- Part of the hood's front over the entry of a glass furnace. One stands on each side of a middle panel, which takes the same profile.
- Datum: left seam x 0, outer face y 0 (inward positive), floor z 0. The right seam is at x 380.
- Ribs behind both seams have M6 threads at z 1,380, 1,710 and 2,040. One 20 mm screw head must hold the panels on both sides of a seam.
- A cross beam behind it has its front at y 75 and its top at z 2,133.
- Glass passes below, up to z 1,094 when it is lifted.
- Warm air rises behind it. It carries only itself, and comes off for service.
- 40 a year, and the same piece should fit left and right.

A plain strip with one constant section can serve both sides, so all its detail goes into the two edges. It is 2 mm DC01, cut by laser, folded and rolled, then powder-coated.

At the top it bends inward and runs to y 105, so it rests on the beam by 30. At the bottom the face curls back by 75 and ends in a short upright lip at 1,213. That leaves 119 over lifted glass, and the return stiffens the free edge.

The sheet is 377 wide, 1.5 short of each seam. On the right edge, ears with 6.6 holes stand at 1,380 and 2,040 with a notch between them; on the left edge it is the other way round. Any right edge therefore fits any left edge, and no handed version is needed.

The model, in build123d:

```python
"""Hood front wing."""

import math
from build123d import *

HALF_WIDTH = 1080
CLEAR = {4: 4.5, 6: 6.6, 8: 9, 10: 11, 12: 13}  # clearance holes by thread
LEG = (60, 60, 4)
TOP_BEAM = (80, 160, 4)
LEG_Y = 955
TIE_HALF = LEG_Y - LEG[0] / 2
ROOF_Z = 2133  # top of the top beams
TOP_BEAM_Y = TIE_HALF + TOP_BEAM[0] / 2
SHEET = 2
SEAM = 3  # gap between two panels
HOOD_INSET = HALF_WIDTH - TOP_BEAM_Y - TOP_BEAM[0] / 2
HOOD_CROWN = [(0, ROOF_Z + SHEET, 43), (105, ROOF_Z + SHEET)]
HOOD_END_SECTION = [(HOOD_INSET, 1213), (HOOD_INSET, 1245, 2), (0, 1272, 68)] + HOOD_CROWN
POST_DEPTH = 165
HOOD_END_SEAMS_Y = (535, HALF_WIDTH - POST_DEPTH)
HOOD_END_SCREWS_Z = (1380, 1710, 2040)
EAR_D = 13
X, Y, Z = Vector(1, 0, 0), Vector(0, 1, 0), Vector(0, 0, 1)
ON_BASE = (Align.CENTER, Align.CENTER, Align.MIN)


def corner_arc(before, corner, after):
    """Start, middle and end of the arc at a corner (u, v, radius); a sharp corner gives its point three times."""
    point, radius = Vector(corner[:2]), corner[2] if len(corner) > 2 else 0
    if not radius:
        return point, point, point
    back, on = (Vector(before[:2]) - point).normalized(), (Vector(after[:2]) - point).normalized()
    half = math.acos(back.dot(on)) / 2
    reach = radius / math.tan(half)
    return point + back * reach, point + (back + on).normalized() * (radius / math.sin(half) - radius), point + on * reach


def outline(corners, plane=Plane.XY):
    """A closed sketch through corners (u, v) or (u, v, radius)."""
    arcs = [corner_arc(corners[k - 1], c, corners[(k + 1) % len(corners)]) for k, c in enumerate(corners)]
    with BuildSketch(plane) as sketch:
        with BuildLine():
            for arc, following in zip(arcs, arcs[1:] + arcs[:1]):
                if arc[0] != arc[2]:
                    ThreePointArc(*arc)
                Line(arc[2], following[0])
        make_face()
    return sketch.sketch


def sheet_faces(path, thickness):
    """Both faces of a folded sheet. The metal lies to the right of the path, whose radii are inside radii."""
    ways = [(Vector(b[:2]) - Vector(a[:2])).normalized() for a, b in zip(path, path[1:])]
    face, back = [], []
    for corner, come, go in zip(path, ways[:1] + ways, ways + ways[-1:]):
        inner = Vector(corner[:2]) + (come + go).cross(Z) * (thickness / (1 + come.dot(go)))
        radii = (corner[2], corner[2] + thickness) if len(corner) > 2 else (0, 0)
        turns_right = come.cross(go).Z < 0
        face.append((*corner[:2], radii[turns_right]))
        back.append((inner.X, inner.Y, radii[not turns_right]))
    return face, back


def folded(path, thickness, plane):
    """The section of a folded sheet, as a sketch."""
    face, back = sheet_faces(path, thickness)
    return outline(face + back[::-1], plane)


def fold_along_x(path, thickness, x):
    extrude(folded(path, thickness, Plane.YZ.offset(x[0])), amount=x[1] - x[0], dir=X)


def boss(d, points, way, length, mode=Mode.ADD):
    if points:
        with Locations(*[Plane(point, z_dir=way).location for point in points]):
            Cylinder(d / 2, length, align=ON_BASE, mode=mode)


def drill(d, points, way, depth):
    boss(d, points, way, depth, Mode.SUBTRACT)


def seam_edge(x, heights, right):
    """Under each screw head one panel has an ear with the hole and its neighbour a notch, in turn."""
    ears, notches = (heights[::2], heights[1::2]) if right else (heights[1::2], heights[::2])
    boss(EAR_D, [(x, 0, z) for z in ears], Y, SHEET)
    drill(CLEAR[6], [(x, 0, z) for z in ears], Y, SHEET)
    drill(EAR_D + 1, [(x, 0, z) for z in notches], Y, SHEET)


def section_stations(section):
    """Points along a section's outer face, each with the way into the metal: the ends of the flats, and at most every 10 degrees of a wide bend or 45 of a tight one."""
    face = sheet_faces(section, SHEET)[0]
    ways = [(Vector(b[:2]) - Vector(a[:2])).normalized() for a, b in zip(face, face[1:])]
    stations = [(Vector(face[0][:2]) - ways[0], ways[0].cross(Z))]
    for k, (come, go) in enumerate(zip(ways, ways[1:]), 1):
        angle = math.degrees(math.atan2(come.cross(go).Z, come.dot(go)))
        radius = math.copysign(face[k][2], -angle)
        centre = corner_arc(*face[k - 1:k + 2])[0] + come.cross(Z) * radius
        steps = math.ceil(abs(angle) / (10 if abs(radius) > 10 else 45))
        for step in range(steps + 1):
            inward = come.cross(Z).rotate(Axis.Z, angle * step / steps)
            stations.append((centre - inward * radius, inward))
    return stations + [(Vector(face[-1][:2]) + ways[-1], ways[-1].cross(Z))]


def mitre_edge(x, section, reach, right):
    """A corner, cut square to the sheet so that the inner faces meet; it runs straight across beyond reach."""
    way, frames, stations = -1 if right else 1, [], section_stations(section)
    if reach < section[-1][0]:
        stations.insert(next(k for k, (point, _) in enumerate(stations) if point.X > reach), (Vector(reach, max(z for _, z, *_ in section)), -Y))
    for point, inward in stations:
        cut = x + way * (min((point + inward * SHEET).X, reach) + 0.05)
        outer, inner = point - inward * 1.2, point + inward * (SHEET + 1.2)
        frames.append(Wire.make_polygon([(x - way * 5, outer.X, outer.Y), (cut, outer.X, outer.Y), (cut, inner.X, inner.Y), (x - way * 5, inner.X, inner.Y)]))
    add(Solid.make_loft(frames, ruled=True), mode=Mode.SUBTRACT)


def panel_sheet(section, length, screws, left="seam", right="seam"):
    """Each end is a "seam", "plain", or a mitre given by its reach."""
    fold_along_x(section, SHEET, (SEAM / 2, length - SEAM / 2))
    for x, end in ((0, left), (length, right)):
        if end == "seam":
            seam_edge(x, screws, x > 0)
        elif end != "plain":
            mitre_edge(x, section, end, x > 0)


section = HOOD_END_SECTION
length = HOOD_END_SEAMS_Y[1] - HOOD_END_SEAMS_Y[0]
screws = HOOD_END_SCREWS_Z
left = "seam"
right = "seam"

with BuildPart() as piece:
    panel_sheet(section, length, screws, left, right)

result = piece.part
```
